An upright bracket has to be fixed square to a 2 mm deck plate, and this part makes the corner.

- The bracket is a flat plate standing on the deck. Its inner face is the datum; this part goes behind that face.
- The bracket is drilled for one M4 bolt, 11.7 mm above the deck.
- The deck has two 3.4 mm holes, 24 mm apart, 11 mm inward from the datum face and symmetrical about the bolt.
- Someone may knock the bracket's tip, 54.8 mm above the deck, with 50 N square to its face.
- Room behind the bracket: 16.2 mm inward, where the servo mount stands on the deck, and 25 mm up.
- Two a year, and no tooling.

An angle bent once from 2 mm 5052-H32 sheet does this without tooling: laser-cut blank, one bend of 2 mm inside radius. This alloy takes that bend without cracking.

The knock sets the width. Pushed inward, the angle tips about the toe of its base, and the whole moment of 50 × 54.8 = 2,740 N mm passes the two screw holes. At 34 mm wide, 27.2 mm remains there. The section is 27.2 × 2²/6 = 18.1 mm³ and the stress 151 MPa, under the 193 MPa yield.

The base is 16 mm deep, which leaves 3.3 mm of metal beyond the holes and a gap of 0.2 mm to the servo mount. If the two touch, file the toe. The upright leg is 18 mm high, with a 4.5 mm hole for the M4 bolt, so the bracket can be squared up before tightening. Its upper corners are cut back by 3 mm.

CAD program (CadQuery, mm):

```python
"""Bracket foot."""

import cadquery as cq

M3_CLEAR = 3.4
M4_CLEAR = 4.5
DECK_T = 2
BRACKET_Y = 46.5
BRACKET_BOLT = 11.7  # above the deck
FOOT_HALF, FOOT_BASE, FOOT_HEIGHT, FOOT_BEND = 17, 16, 18, 2
FOOT_CORNER = 3
FOOT_SCREWS = (12, 35.5)
FOOT_HOLES = [(x * FOOT_SCREWS[0], y * FOOT_SCREWS[1]) for y in (-1, 1) for x in (-1, 1)]

# An angle behind the bracket, which the bracket's M4 bolt clamps; its back lies on y = 0
foot = (
    cq.Workplane("YZ")
    .polyline([(0, 0), (0, FOOT_HEIGHT), (-DECK_T, FOOT_HEIGHT), (-DECK_T, DECK_T), (-FOOT_BASE, DECK_T), (-FOOT_BASE, 0)])
    .close()
    .extrude(FOOT_HALF, both=True)
    .edges(cq.selectors.NearestToPointSelector((0, 0, 0)))
    .fillet(FOOT_BEND + DECK_T)
    .edges(cq.selectors.NearestToPointSelector((0, -DECK_T, DECK_T)))
    .fillet(FOOT_BEND)
    .edges("|Y and >Z")
    .chamfer(FOOT_CORNER)
)
deck_holes = (
    cq.Workplane("XY")
    .pushPoints([(x, y - BRACKET_Y) for x, y in FOOT_HOLES[2:]])
    .circle(M3_CLEAR / 2)
    .extrude(DECK_T)
)
bolt_hole = (
    cq.Workplane("XZ", origin=(0, 0, BRACKET_BOLT))
    .circle(M4_CLEAR / 2)
    .extrude(DECK_T)
)

result = foot.cut(deck_holes).cut(bolt_hole)
```
